- A Peltier cooler sits in a hatch in the back of a chilled sample store. This part fills the gap between its hot and cold sides, places the two modules, and keeps room air off the cold metal.
- Datum: the point midway between the modules, seen from the chamber.
- Modules: 40 x 40 x 4 mm, centred 22 mm above and below. Screws must press them fully between both sides, so the gap closes to 4 mm.
- Hot side: a flat sink, up to 70 °C, reaching 62.5 mm down and 77.5 mm up. Spacers leave 132 mm of width.
- Cold side: near 0 °C, flush with a sheet whose opening is 86 mm wide, from 55 mm below to 52 mm above.
- M3 clamping screws pass at ±34.5, ±22 mm. Screw heads, 5.7 mm across and 1.65 mm high, stand on the sheet at ±47.5, ±30 mm.
- Two 1.6 mm and six 1 mm leads run down 23 mm left of the middle and out below. Putty seals them.
- 300 a year.

Room air that reaches the cold block leaves water there, so the gap must be closed all round the hatch. Closed-cell foam does that and insulates as well. It is 6 mm thick when free and is squeezed by a third to 4 mm. A hard gasket of that thickness would hold the hot sink off the modules.

At 116 x 124 mm it laps the sheet by 15 mm at the sides, 7 mm below and 10 mm above. Two windows of 40.2 mm guide the modules on three sides, 0.1 mm clear of each, while the screws are tightened.

A channel 6 mm wide opens into the left edge of both windows and runs out at the bottom. The leads lie in it instead of under the foam, where they would lift it. Holes of 7 mm clear the screw heads, with 7 mm of foam left outside them; 4 mm holes pass the clamping screws.

Every cut goes straight through, so a steel-rule die makes the whole shape, and 300 a year need no mould.

The model, in build123d:

```python
"""Module gasket. Squeezed by a third, it places the modules and seals them and the hatch; it is drawn at its free thickness"""

from build123d import *

SIDES = (-1, 1)
PELTIER = 40
PELTIER_PITCH = 44
HOT_PITCH = 5.75
STACK_X = 6 * HOT_PITCH
COLLAR_SCREW_X = 47.5
COLLAR_SCREW_Z = 30
BAFFLE_POST_Z = 48
GASKET_W, GASKET_H, GASKET_T = 116, 124, 6
LEAD_X, LEAD_W = -23, 6  # the leads lie in an open channel, which soft putty seals
STACK_SCREWS = [(s * STACK_X, k * PELTIER_PITCH / 2) for s in SIDES for k in SIDES]
COLLAR_SCREWS, BAFFLE_POSTS = ([(s * COLLAR_SCREW_X, k * z) for s in SIDES for k in SIDES] for z in (COLLAR_SCREW_Z, BAFFLE_POST_Z))


def drilled(places, d, depth=None):
    with Locations(*places):
        Hole(d / 2, depth) if depth else Cylinder(d / 2, 40, mode=Mode.SUBTRACT)


window = PELTIER + 0.2
with BuildPart() as gasket:
    with BuildSketch():
        RectangleRounded(GASKET_W, GASKET_H, 2)
        with GridLocations(0, PELTIER_PITCH, 1, 2):
            Rectangle(window, window, mode=Mode.SUBTRACT)
        with Locations((LEAD_X, (PELTIER_PITCH + window) / 2)):
            Rectangle(LEAD_W, GASKET_H, align=(Align.CENTER, Align.MAX), mode=Mode.SUBTRACT)
    extrude(amount=GASKET_T)
    drilled(STACK_SCREWS, 4)
    drilled(COLLAR_SCREWS, 7)

result = gasket.part
```
